In an air regulator, a piston passes the adjusting spring's force to a rolling diaphragm. Heights count from the diaphragm's upper face under it.
- The diaphragm is shaped for an 18 mm piston and a 9 mm stud through its centre. It rolls up the piston's side to 2.5 mm.
- The spring above is 14.6 mm outside and pushes with up to 340 N.
- Below, an acetal ring clamps the diaphragm. Its socket, drawn as welded, is 8.94 mm across with a floor at -3.2 mm. It must become permanent, without adjustment.
- The same floor holds up a rubber gasket, 6.4 mm across and 1.5 mm thick, with a 1.5 mm hole. Excess air escapes upward through that hole.
- Six fixed ribs at 5.55 mm limit the lift to about 0.2 mm. They are 1.4 mm wide and reach in to a radius of 8.1 mm.
- If the valve sticks, 15 bar on 363 mm² lifts the piston with 545 N.
- 50,000 a year, in air with oil mist and water.

A cup with a stud under it guides the spring, backs the diaphragm and holds the gasket. It is moulded in acetal, the same plastic as the clamping ring, so the two can be welded by ultrasound.

The cup is 15.2 mm inside, 0.3 mm clear of the spring all round, with a 1.8 mm floor. Its side widens slightly towards the lip at 5.35 mm, where the mould parts and the gate sits. That is 2.9 mm above the band on which the diaphragm rolls, so no flash can cut it.

The 9 mm stud ends at -3.2 mm, on the ring's floor, which sets the clamping without adjustment. Before welding, the ring's socket must be narrower, about 8.6 mm, so that 0.2 mm a side melts as the stud goes in. A pocket in its end is 1.2 mm deep, so the 1.5 mm gasket is squeezed by 20%. A 1.5 mm hole continues the gasket's own.

The weak spot is the lip. With a stuck valve the ribs press on about 7.5 mm², or 545 / 7.5 = 73 MPa, which may dent it. That fault needs a test.

The model, in FreeCAD:

```python
"""Diaphragm plate. Parted and gated at its lip, above the band on which the diaphragm rolls."""

from math import radians, tan

import FreeCAD as App
import Part
from FreeCAD import Vector

DRAFT = 0.6
PLAY = 0.2  # between mouldings
RING_TOP = 20.5
BELL_ROOF = 38
BELL_STOP = 6
COLLAR_H = 1.5
THRUST_T = 0.5
NUT_H = 2.5
SPINDLE_Z = RING_TOP + BELL_ROOF - THRUST_T - COLLAR_H
NUT_Z = SPINDLE_Z - NUT_H
BEAD_GLAND = 1.6
MEMBRANE = 1.05
PISTON_R = 9
EYE_SQUEEZE = 0.3
STUD_D, STUD_L, PLATE_FLOOR, GASKET_D, GASKET_T, GASKET_LIP, RELIEF_D = 9, 4, 1.8, 6.4, 1.5, 0.8, 1.5
FREE_TRAVEL = 1  # the piston's way down before it opens the valve
DIAPHRAGM_Z = RING_TOP - BEAD_GLAND
PLATE_Z = DIAPHRAGM_Z + FREE_TRAVEL + MEMBRANE
MAIN_SPRING = (2.4, 14.6, 5, NUT_Z - PLATE_Z - PLATE_FLOOR, 0.15)  # 37 N/mm


def lean(height, angle=DRAFT):
    """What the draft takes off a wall of this height."""
    return abs(height) * tan(radians(angle))


def revolved(profile):
    """Revolves (radius, height) points about the z axis."""
    points = [Vector(r, 0, z) for r, z in profile]
    section = Part.Face(Part.makePolygon(points + points[:1]))
    return section.revolve(Vector(0, 0, 0), Vector(0, 0, 1), 360)


top, cup = RING_TOP + BELL_STOP - PLAY - PLATE_Z, MAIN_SPRING[1] / 2 + 0.3
r, end = (GASKET_D + PLAY) / 2, GASKET_LIP - STUD_L
floor = end + GASKET_T - EYE_SQUEEZE
plate = revolved([(RELIEF_D / 2, floor), (r, floor), (r, end), (STUD_D / 2 - PLAY, end), (STUD_D / 2, end + PLAY),
                  (STUD_D / 2, 0), (PISTON_R - lean(top), 0), (PISTON_R, top), (cup + lean(top), top), (cup, PLATE_FLOOR), (RELIEF_D / 2, PLATE_FLOOR)])

result = plate
Part.show(result)
```
